- Closes the cable room in the side of a robot's turret, and holds the two glands through which a hose and a harness leave.
- Datum: x forward from the robot's turning axis, z up from the floor.
- Opening: x = −119 to 74; z = 198 up to 252 at the rear and 268 at the front. The flat face round it ends 18.5 mm outside it, and the cover shouldn't stand out beyond that.
- M5 threads at (−124, 193), (−22, 189), (79, 193), (79, 273), (−22, 269), (−124, 257).
- Glands M40 × 1.5 at (−70, 230) and (26, 238), with 9 mm of thread and a locknut 5 mm thick and 46 mm across flats.
- Hose (28 mm) and harness (26 mm) tug at the glands as the arm moves.
- Must come off without unplugging the cables. Spatter and dust outside.
- 400 a year.

The glands limit the thickness. Their thread is 9 mm long and the nut takes 5, so a 3 mm sheet leaves 1 mm to spare, while 5 mm would rob the nut of thread. Three millimetres of mild steel is also stiff enough to take the tug of the hose, with screws about 100 mm apart along the top and bottom.

The cover stays flat, so the laser cuts outline and holes in one go and there is no tool to pay for. Powder coat protects it. The outline follows the opening 18 mm outside it, which gives a broad band for sealant and keeps the edge on the flat face. The gland holes are 40.5 mm. Their places are given, and are too near the opening's upper edge for the nuts to be left at any angle: a nut's corners reach 26.6 mm from its centre, and that edge passes 25.8 mm from the centre of the rear hole and 26.1 mm from that of the front one. So each nut is held with a flat toward the edge, which it then clears by 2.8 mm or more, and still by 0.8 mm if it ends up 10 degrees askew, while the gland's body is tightened from outside, before the cover goes on.

With the screws out and the glands slackened, the cover slides away along the cables, which stay plugged in. It leaves them altogether only when they are changed: then the glands, which are split, come off, and the loose plugs pass the holes.

The model, in CadQuery:

```python
"""Turret cover, drawn flat: x is the robot's x, y is its z (up from the floor), and z points out of the turret, from the cover's inner face."""

import cadquery as cq

COVER_T = 3
CLEARANCE = {2.5: 2.9, 3: 3.4, 4: 4.5, 5: 5.5, 6: 6.6, 8: 9, 10: 11}

SIDE_BOX = [(-115, 202), (70, 202), (70, 264), (-115, 248)]
SIDE_BOX_R = 30
TURRET_COVER_R = SIDE_BOX_R - 8
TURRET_COVER_SCREWS = [(-124, 193), (-22, 189), (79, 193), (79, 273), (-22, 269), (-124, 257)]
TURRET_PORTS = [(-70, 230), (26, 238)]  # hose, harness; each gland's nut is tightened with a flat toward the opening's upper edge
GLAND_HOLE = 40.5

result = (
    cq.Workplane("XY")
    .polyline(SIDE_BOX)
    .close()
    .offset2D(TURRET_COVER_R, "arc")
    .extrude(COVER_T)
    .faces(">Z")
    .workplane(origin=(0, 0, COVER_T))
    .pushPoints(TURRET_COVER_SCREWS)
    .hole(CLEARANCE[5])
    .pushPoints(TURRET_PORTS)
    .hole(GLAND_HOLE)
)
```
